- Bearing plate on top of a cylinder rod: the yoke above it must turn about the rod's axis by a few degrees, and must not lift off.
- Datum: top face of the rod's flange, z = 0.
- Flange below: 95 mm round, with a centring bore 42 mm wide and 8 mm deep, under it a 38 mm recess down to z = −17 that makes room for the washer, and six 9 mm holes on an 80 mm circle. M8 × 30 screws come up through its 16 mm thickness.
- Yoke: spigot 24.96 mm, neck 60 mm across with its underside at z = 15.5. A 36 mm washer on the spigot's end has its upper face at z = −8.8.
- Two lined flanged bushes are to be used: 25 mm bore, 28 mm outside, 10 mm of body, flange 35 × 1.5 mm.
- Loads: 7.6 kN along the axis either way, 1.47 kN sideways at z = 65.
- 150 a year.

The side force tries to tilt the spigot, so the bore should be as long as the height allows. The plate itself is 14 mm thick, and its pilot reaches 7 mm down into the flange. That makes a 21 mm bore, which takes both bushes end to end with 1 mm between them. One bush flange takes push under the neck, the other takes pull above the washer.

The piece is turned from C45. Pilot, rim and bush seat are cut in one chucking, so the yoke turns true to the rod. Both ends of the 28 mm seat have a 1 mm chamfer, which clears the bend under each bush's flange.

The six M8 holes are threaded right through, so the screws use all 14 mm and no nuts are needed near the neck.

The part in FreeCAD (millimetres):

```python
"""Swivel plate."""

import FreeCAD as App
import Part
from FreeCAD import Vector
from math import cos, radians, sin

LEAD_IN, BUSH_LEAD_IN = 0.5, 1  # chamfer of bores, spigots and shaft ends; and of a seat, under the bend of a bush's flange
PILOT_PLAY = 0.05
FLANGE_D = 95
FLANGE_PCD = 80
SWIVEL_T = 14
SWIVEL_PILOT_D = 42
SWIVEL_PILOT_L = 7
SWIVEL_BUSH = (25, 28, 11.5, 35)


def circle_points(pcd, count, start=0):
    return [polar(pcd / 2, start + k * 360 / count) for k in range(count)]


def polar(r, angle):
    return r * cos(radians(angle)), r * sin(radians(angle))


def sink(d, depth, points):
    """A hole down from each of the points."""
    return [Part.makeCylinder(d / 2, depth, p - Vector(0, 0, depth)) for p in points]


def stepped(start, *steps, bore=False):
    """Points (r, z) of a shaft or bore from its steps (diameter, up to z[, chamfer]), with each projecting corner chamfered."""
    way, points = -1 if bore else 1, []
    for k, (d, end, *size) in enumerate(steps):
        r, c = d / 2, size[0] if size else LEAD_IN
        low = c and (k == 0 or way * (r - steps[k - 1][0] / 2) > c)
        high = c and (k == len(steps) - 1 or way * (r - steps[k + 1][0] / 2) > c)
        points += [(r - way * c, start), (r, start + c)] if low else [(r, start)]
        points += [(r, end - c), (r - way * c, end)] if high else [(r, end)]
        start = end
    return points


def half_section(outside, inside):
    points = [Vector(r, 0, z) for r, z in outside + inside[::-1]]
    return Part.Face(Part.makePolygon(points + points[:1]))


FLANGE_SCREWS = circle_points(FLANGE_PCD, 6, 30)
SWIVEL_PLATE = (stepped(-SWIVEL_PILOT_L, (SWIVEL_PILOT_D - PILOT_PLAY, 0), (FLANGE_D, SWIVEL_T)), stepped(-SWIVEL_PILOT_L, (SWIVEL_BUSH[1], SWIVEL_T, BUSH_LEAD_IN), bore=True))

plate = half_section(*SWIVEL_PLATE).revolve(Vector(0, 0, 0), Vector(0, 0, 1), 360)
plate = plate.cut(sink(8, SWIVEL_T, [Vector(x, y, SWIVEL_T) for x, y in FLANGE_SCREWS]))

result = plate
Part.show(result)
```
